- Horizontal member of a welded machine frame. It carries one vibration isolator, on which a granite bed floats.
- Fits between two 180 mm square posts whose facing sides are 793 mm apart. Its outer side is flush with theirs. The posts' corners are rounded to 16 mm.
- Isolator centre: 413 mm from the front post, 75 mm in from the outer side. Its foot is 160 mm along the rail and 126 mm across, with M8 screws at ±65 and ±50 mm from that centre.
- The isolator's foot stands 300 mm above the slab; keep 100 mm free below the rail.
- Load: 15 kN down through the isolator.
- A step bracket is welded to the outer side, 574 mm from the front post. Someone may put 1 kN on it, 339 mm out.
- Indoors, in a cleanroom; painted after welding.
- 24 a year.

The isolator's foot settles the section. It needs a flat 126 mm wide, and a 150 mm square tube with 12 mm corner radii has exactly that. The tube is S235 with an 8 mm wall, sawn to 793 mm and welded between the posts. Its outer wall faces their rounded corners, across a gap that grows from 2 mm at the wall's inner face to 16 mm at its outer face; the weld there must fill this over the full 8 mm.

Taken as simply supported, the rail sees 15,000 × 413 × 380 / 793 = 3.0 kN·m. With a section modulus of about 200 cm³ that is 15 MPa, and it sags about 0.05 mm. A person on the step twists it by 1,000 N × (339 + 75) mm = 414 N·m, which adds 1.3 MPa of shear. Strength is ample, and the isolator gets a firm base.

Four M8 threads are tapped straight through the 8 mm upper wall, so no nuts are needed inside a closed tube. A 7 mm hole in the underside lets hot air out while the ends are welded shut. The outer edges of both sawn ends are broken 0.3 mm.

The model, in build123d:

```python
"""Middle side rail. x runs along it toward the rear, and its front end, at the front post, is at x = -103. y and z count from the middle of its section, z upward."""

from collections import namedtuple
from functools import cache
from build123d import *

UP = (0, 0, 1)
DOWN = (0, 0, -1)
SIDES = (-1, 1)
HANGING = (Align.CENTER, Align.CENTER, Align.MAX)
EDGE_BREAK = 0.3
BED_W = 2010
TUBE = 150
TUBE_WALL = 8
TUBE_R = 12
POST = 180
POST_X = (-1180, -193, 780)
CAP_T = 6
POST_Y, RAIL_Y = (BED_W - POST) / 2, (BED_W - TUBE) / 2
FRAME_FRONT, FRAME_REAR, FRAME_LEFT = -1752, 1333, 620
STUB_Y = FRAME_LEFT - TUBE / 2
TROUGH_SCREWS, FRAME_EARTH = [(x, FRAME_LEFT - 22) for x in (-1560, -1440, -1320)], (-1500, STUB_Y)
ISOLATOR_X = (-750, 310)
ISOLATOR_HOLES = (65, 50)
STUD = 24


def aim(point, way):
    """The place whose z axis leaves the point along way."""
    return Location(Plane(origin=point, z_dir=way))


def bore(points, way, d, depth):
    """Round holes from a face that looks along way."""
    with Locations(*[aim(p, way) for p in points]):
        Cylinder(d / 2, depth, align=HANGING, mode=Mode.SUBTRACT)


def square(x, y, half_x, half_y):
    return [(x + s * half_x, y + t * half_y) for s in SIDES for t in SIDES]


def level(points, z):
    return [(x, y, z) for x, y in points]


Tube = namedtuple("Tube", "start end stud isolator")
TUBES = {
    "Nose rail": Tube(FRAME_FRONT + CAP_T, POST_X[0] - POST / 2, FRAME_FRONT + TUBE / 2, None),
    "Front side rail": Tube(POST_X[0] + POST / 2, POST_X[1] - POST / 2, None, ISOLATOR_X[0]),
    "Middle side rail": Tube(POST_X[1] + POST / 2, POST_X[2] - POST / 2, None, ISOLATOR_X[1]),
    "Tail rail": Tube(POST_X[2] + POST / 2, FRAME_REAR - CAP_T, FRAME_REAR - TUBE / 2, None),
    "Stub rail": Tube(FRAME_FRONT + TUBE, POST_X[0] - POST / 2, None, None),
    "Front rail": Tube(TUBE / 2 - RAIL_Y, FRAME_LEFT - CAP_T, FRAME_LEFT - TUBE / 2, None),
    "Cross rail": Tube(POST / 2 - POST_Y, POST_Y - POST / 2, None, None),
    "Rear rail": Tube(TUBE / 2 - RAIL_Y, RAIL_Y - TUBE / 2, None, None),
}


def frame_tube(name):
    tube = TUBES[name]
    with BuildPart() as rail:
        with BuildSketch(Plane.YZ.offset(tube.start)):
            RectangleRounded(TUBE, TUBE, TUBE_R)
            RectangleRounded(TUBE - 2 * TUBE_WALL, TUBE - 2 * TUBE_WALL, TUBE_R - TUBE_WALL, mode=Mode.SUBTRACT)
        extrude(amount=tube.end - tube.start)
        chamfer([edge for end in rail.faces().filter_by(Axis.X) for edge in end.outer_wire().edges()], EDGE_BREAK)
        if tube.stud is None:
            bore([((tube.start + tube.end) / 2, 0, -TUBE / 2)], DOWN, 7, TUBE_WALL)  # vent
        else:
            bore([(tube.stud, 0, -TUBE / 2)], DOWN, STUD + 1, TUBE_WALL)
        if name == "Stub rail":
            bore([(x, y - STUB_Y, TUBE / 2) for x, y in TROUGH_SCREWS], UP, 6, TUBE_WALL)
            bore([(FRAME_EARTH[0], 0, TUBE / 2)], UP, 4, TUBE_WALL)
        if tube.isolator is not None:
            bore(level(square(tube.isolator, 0, *ISOLATOR_HOLES), TUBE / 2), UP, 8, TUBE_WALL)
    return rail.part


@cache
def make_middle_side_rail():
    return frame_tube("Middle side rail")


result = make_middle_side_rail()
```
